- Holds a 3 g video antenna upright behind a quadcopter's tail, and should give rather than snap when the craft tumbles.
- Datum: midway between two knurled tail posts, at the top plate's underside; y points backward.
- Posts: 5 mm in diameter, at x = ±13.2, y = 0, running 22 mm down. Their spacing varies a little from craft to craft.
- Antenna stalk: 2.8 mm in diameter, leaning back 6 degrees, its axis at y = 10.7 where it is tied, 2.5 mm below the datum.
- It is held by one cable tie, 2.5 x 1 mm, with a 4.6 mm head.
- The 2 mm top plate has lobes of 4.5 mm radius round the posts and is open between them.
- It must go on without screws. 400 a year.

No screws and a soft landing point to TPU sleeves that grip the posts, moulded so that the bores come out alike. Each sleeve is 8 mm across and 8 mm tall, with a 4.8 mm bore that stretches over the 5 mm post.

A bent band joins the sleeves behind the posts. It flexes, so it gives to small differences in their spacing. In its middle is a pillar 8 mm wide with a groove for the stalk, cut at the 6 degree lean, which sets the antenna's angle before the tie is drawn.

The tie runs through two windows, 3.5 mm high, round pillar and stalk. A 2 mm cap on top sits level with the plate in the opening between its lobes, and covers the tie's head. The walls taper 1 degree along the sleeves for release. One slide from the tail forms both the windows and the groove. For its sake the pillar's two front edges are square in the windows: rounded 1 mm to ease the tie's bend, they would make the slide hook up to 0.8 mm behind each. The tie still beds down over them, as TPU gives.

The part in CadQuery (millimetres):

```python
"""Antenna holder. In place under the top plate, whose underside is its z = 0; the posts stand at y = 88.2, as y counts from the craft's origin."""

import math
import cadquery as cq

BRACE_T, BOTTOM_T, ARM_T, TOP_T = 5, 3, 5, 2
SPOOL_L = 17
BRACE_Z = 3  # the frame's lowest plate, above the ground
BOTTOM_Z = BRACE_Z + BRACE_T
DECK = BOTTOM_Z + BOTTOM_T
ARM_TOP = DECK + ARM_T
ROOF = ARM_TOP + SPOOL_L


def both(*points):
    """Each point on the left side, and its twin on the right."""
    return [(side * x, *rest) for x, *rest in points for side in (1, -1)]


TAIL_POST = (13.2, 88.2)
STANDOFF_D = 5
BREAK = 0.3  # chamfer on the mouths of the sleeves' bores
SLEEVE_H, DRAFT = 8, 1
SLEEVE_BORE, SLEEVE_D = STANDOFF_D - 0.2, 8  # closed, and stretched 4% over its knurled standoff: it slides under about 50 N
MAST_Y, MAST_LEAN, MAST_D = 98.9, 6, 2.8
MAST_TIE_Z = ROOF - 2.5
MAST_CORE_W, MAST_CORE_Y = 8, 95.6  # the tie runs round this pillar and the stalk, and its head lies under the cap
HOLDER_CAP = [(7, TAIL_POST[1]), (10, 95.4), (4, MAST_Y - 0.2)]
HOLDER_PLAN = [(6.3, MAST_CORE_Y), (9.1, 94.1), (12.9, 91), (14.2, 92), *HOLDER_CAP[1:]]  # a band that gives to the posts' pitch
TIE_W = 2.5
TIE_T = 1


def mirrored(half):
    """A whole outline from its left half."""
    return half + [(-x, *rest) for x, *rest in half[::-1] if x]


def outline(plane, circles):
    """The belt that runs round the circles: arcs, joined by their tangents."""
    pairs = zip(circles, circles[1:] + circles[:1])
    leave = [math.atan2(b[1] - a[1], b[0] - a[0]) - math.asin((b[2] - a[2]) / math.dist(a[:2], b[:2])) for a, b in pairs]
    belt = plane
    for k, (x, y, r) in enumerate(circles):
        turn = (leave[k] - leave[k - 1]) % math.tau
        start, middle, end = [(x + r * math.sin(leave[k - 1] + f * turn), y - r * math.cos(leave[k - 1] + f * turn)) for f in (0, 0.5, 1)]
        belt = belt.lineTo(*start) if k else belt.moveTo(*start)
        belt = belt.threePointArc(middle, end)
    return belt.close()


MAST = cq.Location((0, MAST_Y, MAST_TIE_Z), (-MAST_LEAN, 0, 0))


def mast_loop(plane):
    """What the mast tie encloses: the holder's pillar and the stalk."""
    return outline(plane, mirrored([(MAST_CORE_W / 2 - 1, MAST_CORE_Y + 1, 1), (0, MAST_Y - 0.1, MAST_D / 2)]))


# the band, drafted towards its lower end
band_top = cq.Workplane().polyline(mirrored(HOLDER_PLAN)).close().val()
band_end = band_top.offset2D(-SLEEVE_H * math.tan(math.radians(DRAFT)), "intersection")[0]
band = cq.Solid.makeLoft([band_top, band_end.moved(cq.Location((0, 0, -SLEEVE_H)))])

sleeves = cq.Workplane().pushPoints(both(TAIL_POST)).circle(SLEEVE_D / 2).extrude(-SLEEVE_H, taper=DRAFT)
cap = cq.Workplane().polyline(mirrored(HOLDER_CAP)).close().extrude(TOP_T)
bores = cq.Workplane().pushPoints(both(TAIL_POST)).circle(SLEEVE_BORE / 2).extrude(-SLEEVE_H)

holder = (
    cq.Workplane(obj=band)
    .union(sleeves)
    .union(cap)
    .cut(bores)
    .edges("%CIRCLE")
    .edges(cq.selectors.RadiusNthSelector(0))
    .chamfer(BREAK)
)

# two windows for the cable tie
tie_z = MAST_TIE_Z - ROOF
window_h = TIE_W / 2 + 0.5
core = cq.Workplane(origin=(0, MAST_CORE_Y, tie_z))
windows = (
    core.rect(MAST_CORE_W + 4 * TIE_T, MAST_CORE_W)
    .extrude(window_h, both=True)
    # covers the loop's 1 mm corners: the pillar's front edges stay square, and the slide draws out to the tail
    .cut(cq.Workplane(origin=(0, MAST_CORE_Y, tie_z)).rect(MAST_CORE_W, 2).extrude(window_h, both=True))
    .cut(mast_loop(cq.Workplane(origin=(0, 0, tie_z))).extrude(window_h, both=True))
)

mast = cq.Workplane(cq.Plane(cq.Location((0, 0, -ROOF)) * MAST)).cylinder(3 * SLEEVE_H, MAST_D / 2)

result = holder.cut(windows).cut(mast)
```
